- Takes a motor's four M5 screws under a 3 mm aluminium ledge, and slides with the motor while the belt is tensioned.
- Datum: the motor's axis, x along the slide. Screws at ±24.75 mm in x and y; each reaches 5 mm below the ledge.
- It lives in a pocket under the ledge: 58 mm wide in y, from x = -32.75 to 31.75 mm with the motor at its nominal place, 7 mm deep, corner radius 4 mm. The motor moves from -2.5 to +1.5 mm.
- Nothing may hang out of the pocket, as a belt runs below.
- A Ø42 pulley is already on the motor's shaft when this part goes in from below.
- The motor's Ø50 pilot reaches 3 mm down through the ledge, flush with its underside.
- Nobody can hold a spanner underneath.
- Belt pull 199 N, motor torque 3.8 N m. Quantity: 360 a year.

Threads in a 3 mm aluminium ledge would be too short, and loose nuts couldn't be held. One steel frame with four tapped holes solves both, and spreads the clamping over the ledge.

It is laser-cut from 6 mm S235, then drilled and tapped through a jig. The screws get 5 mm of steel thread, one full diameter, and the frame stays 1 mm inside the pocket.

At 60 mm long it keeps 0.25 mm to the pocket's ends at both limits of the slide. At 57.5 mm wide it has 0.25 mm on each side, so the pocket's walls stop it from turning as the screws are tightened. The corners have the pocket's 4 mm radius.

The 51 mm opening is 0.5 mm clear of the motor's pilot all round, so that the pilot can't keep the frame off the ledge, and passes the pulley with 4.5 mm to spare all round. That leaves 3.25 mm of steel at the narrowest place, and 1.5 mm outside each hole; both are thin, but the ledge backs them.

CAD program (CadQuery, mm):

```python
"""Nut plate."""

import cadquery as cq

MOTOR_PILOT = 50
MOTOR_CIRCLE = 70
MOTOR_SCREWS = [(i * MOTOR_CIRCLE / 8 ** 0.5, j * MOTOR_CIRCLE / 8 ** 0.5) for i in (-1, 1) for j in (-1, 1)]
NUT_PLATE, NUT_PLATE_T, NUT_PLATE_CORNER, NUT_PLATE_BORE = (60, 57.5), 6, 4, MOTOR_PILOT + 1  # a tapped steel frame slides with the motor under the ledge and takes its four screws


result = (
    cq.Workplane("XY")
    .box(*NUT_PLATE, NUT_PLATE_T, centered=(True, True, False))
    .edges("|Z")
    .fillet(NUT_PLATE_CORNER)
    .faces(">Z")
    .workplane(origin=(0, 0, 0))
    .hole(NUT_PLATE_BORE)
    .pushPoints(MOTOR_SCREWS)
    .hole(5)
)
```
